The lid closes the terminal box of a servo motor. A fitter opens it whenever a cable is changed.

- Box rim: 77 mm square with corners of R3 and walls of 3 to 6 mm.
- Four M4 threads, 8.5 mm deep, lie in the rim's corners on a 67 mm square.
- A sponge gasket 1.5 mm thick lies on the rim, inside the screws, and is to be squeezed to 1 mm however hard the screws are tightened.
- Nothing in the box stands above the rim. Above it, 15 mm are free, screw heads included.
- The lid must be earthed through the box without a wire.
- Protection IP54, up to 120 °C, with knocks from tools.
- 3,000 a year.

No surface here needs a tool after casting, which keeps the lid cheap: it is die-cast in A380 with its screw holes and only tumbled and coated, with its feet masked.

Round each screw a 7 mm foot stands 1 mm below the edge. The feet meet the box metal to metal, so they stop the squeeze at 1 mm, carry the earth, and locate the gasket that passes inside them.

The lid is 7.5 mm high with a 2.5 mm top, hollow underneath. Its corners are lowered to 4.7 mm, so a pan head of 3.1 mm ends about level with the top. An M4 x 12 screw then has 6.3 mm in the box. The sides have 2° of draft, and a 1.3 mm bevel runs round the top edge.

CAD program (CadQuery, mm):

```python
"""Lid."""

import math
import cadquery as cq

THREAD = {3: (0.5, 2.5, 3.4), 4: (0.7, 3.3, 4.5), 5: (0.8, 4.2, 5.5), 8: (1.25, 6.8, 9)}
BOX_W = 77
BOX_R = 3
BOX_WALL = 3
POST_R = 4  # corner posts
FOOT_D, FOOT_DRAFT = 7, 5  # round each screw of box and lid: they seat on bare metal, set the squeeze and carry the earth
LID_PITCH = 67
LID_H, LID_WALL, LID_BEVEL, LID_DRAFT = 7.5, 2.5, 1.3, 2
LID_CORNER, LID_CORNER_R, LID_CORNER_H = 9.7, 4, 4.7
LID_GASKET_GAP = 1


def slope(degrees):
    return math.tan(math.radians(degrees))


def square_pattern(pitch):
    return [(a * pitch / 2, b * pitch / 2) for a, b in ((1, 1), (-1, 1), (-1, -1), (1, -1))]


LID_HOLES = square_pattern(LID_PITCH)


def rounded_square(width, radius):
    return cq.Sketch().rect(width, width).vertices().fillet(radius)


def box_opening(post):
    """The room between the walls and the four corner posts."""
    inner = BOX_W / 2 - post + 0.1
    return (
        cq.Sketch()
        .rect(BOX_W - 2 * BOX_WALL, BOX_W - 2 * BOX_WALL)
        .push(square_pattern(BOX_W))
        .rect(2 * post, 2 * post, mode="s")
        .reset()
        .vertices(cq.selectors.BoxSelector((-inner, -inner, -1), (inner, inner, 1)))
        .fillet(POST_R)
    )


def at_places(places, solid):
    return cq.Workplane("XY").pushPoints(places).eachpoint(lambda loc: solid.moved(loc))


def feet(places, height):
    foot = cq.Solid.makeCone(
        FOOT_D / 2 - height * slope(FOOT_DRAFT), FOOT_D / 2, height, pnt=cq.Vector(0, 0, -height)
    )
    return at_places(places, foot)


def is_rounded(edge):
    """Whether the edge is on the ceiling of the room or in a corner at its outer walls."""
    middle = edge.Center()
    at_wall = max(abs(middle.x), abs(middle.y)) > BOX_W / 2 - 2 * BOX_WALL
    return middle.z > 1 and (middle.z > LID_H - LID_WALL - 0.1 or at_wall)


lid = (
    cq.Workplane("XY")
    .placeSketch(rounded_square(BOX_W, BOX_R))
    .extrude(LID_H, taper=LID_DRAFT)
    .faces(">Z")
    .edges()
    .chamfer(LID_BEVEL)
)

# lowered corners
flare = LID_H * slope(6)
corner = (
    cq.Workplane("XY", origin=(0, 0, LID_CORNER_H))
    .placeSketch(
        rounded_square(2 * LID_CORNER, LID_CORNER_R),
        rounded_square(2 * (LID_CORNER + flare), LID_CORNER_R + flare).moved(cq.Location((0, 0, LID_H))),
    )
    .loft()
)
lid = lid.cut(at_places(square_pattern(BOX_W), corner.val()))

room = (
    cq.Workplane("XY")
    .placeSketch(box_opening(post=LID_CORNER + LID_WALL))
    .extrude(LID_H - LID_WALL, taper=5)
    .edges()
    .filter(is_rounded)
    .fillet(1)
)
lid = lid.cut(room).union(feet(LID_HOLES, LID_GASKET_GAP))

screw_hole = cq.Solid.makeCone(
    THREAD[4][2] / 2 + 0.2,
    THREAD[4][2] / 2,
    LID_CORNER_H + LID_GASKET_GAP,
    pnt=cq.Vector(0, 0, -LID_GASKET_GAP),
)
lid = lid.cut(at_places(LID_HOLES, screw_hole))

result = lid
```
